Before a channel nut is tightened, a spring under it must hold it up against the channel's lips. With the channel's floor as zero, the spring's seat in the nut is at 20.8 mm when the nut is pushed in and at 22.7 mm when it is locked; the force may not exceed 20 N at the first and must be at least 4 N at the second. The seat is a round recess, 15.6 mm across and 1 mm deep, with four lugs of its rim folded over the spring's end and hanging 0.5 mm below the nut. A hollow punch with a bore of 18.25 mm comes down over the spring to fold them. Yearly need: 500,000, for dry rooms.

Wire of 1.0 mm fills the recess's depth exactly. The main coils are 17.6 mm outside, which passes the punch with 0.3 mm all round. At 42.9 mm free length the spring is 2.6 times as long as its mean diameter, short enough to stand without buckling.

It has 3.65 open turns at 10 mm pitch and a half turn that also works: 79,000 / (8 × 16.6³ × 4.15) = 0.52 N/mm. That gives 11.5 N pushed in and 10.5 N locked. The shear stress is 8 × 11.5 × 16.6 / π = 486 MPa, modest for spring wire.

The foot is a closed turn, to stand on the floor. At the top, after a close turn, the wire climbs 2.8 mm in half a turn and narrows to a flat turn 15.4 mm outside. This drops into the recess and keeps the wider coils below the lugs.

It is coiled from spring steel, stress relieved, then zinc plated and baked.

CAD program (build123d, mm):

```python
"""Spring."""

from build123d import *

WIRE, COIL_R, TIP_ANGLE = 1, 8.3, 230
CLOSED_PITCH, OPEN_PITCH = 1.1, 10
TOP_R, RISE_PITCH = 7.2, 5.6
COILS = [(1.15, CLOSED_PITCH, COIL_R), (3.65, OPEN_PITCH, COIL_R), (1.2, CLOSED_PITCH, COIL_R),
         (0.5, RISE_PITCH, (COIL_R + TOP_R) / 2), (0.8, 0, TOP_R)]  # it narrows to a flat top turn

per_turn = 20
outward = Vector(1, 0, 0).rotate(Axis.Z, TIP_ANGLE)
points = [outward * COIL_R + (0, 0, WIRE / 2)]
for turns, pitch, radius in COILS:
    for _ in range(round(turns * per_turn)):
        centre = points[-1] - outward * radius
        outward = outward.rotate(Axis.Z, -360 / per_turn)
        points.append(centre + outward * radius + (0, 0, pitch / per_turn))
with BuildPart() as spring:
    with BuildLine():
        coil = Spline(points)
    with BuildSketch(Plane(coil @ 0, z_dir=coil % 0)):
        Circle(WIRE / 2)
    sweep()

result = spring.part
```
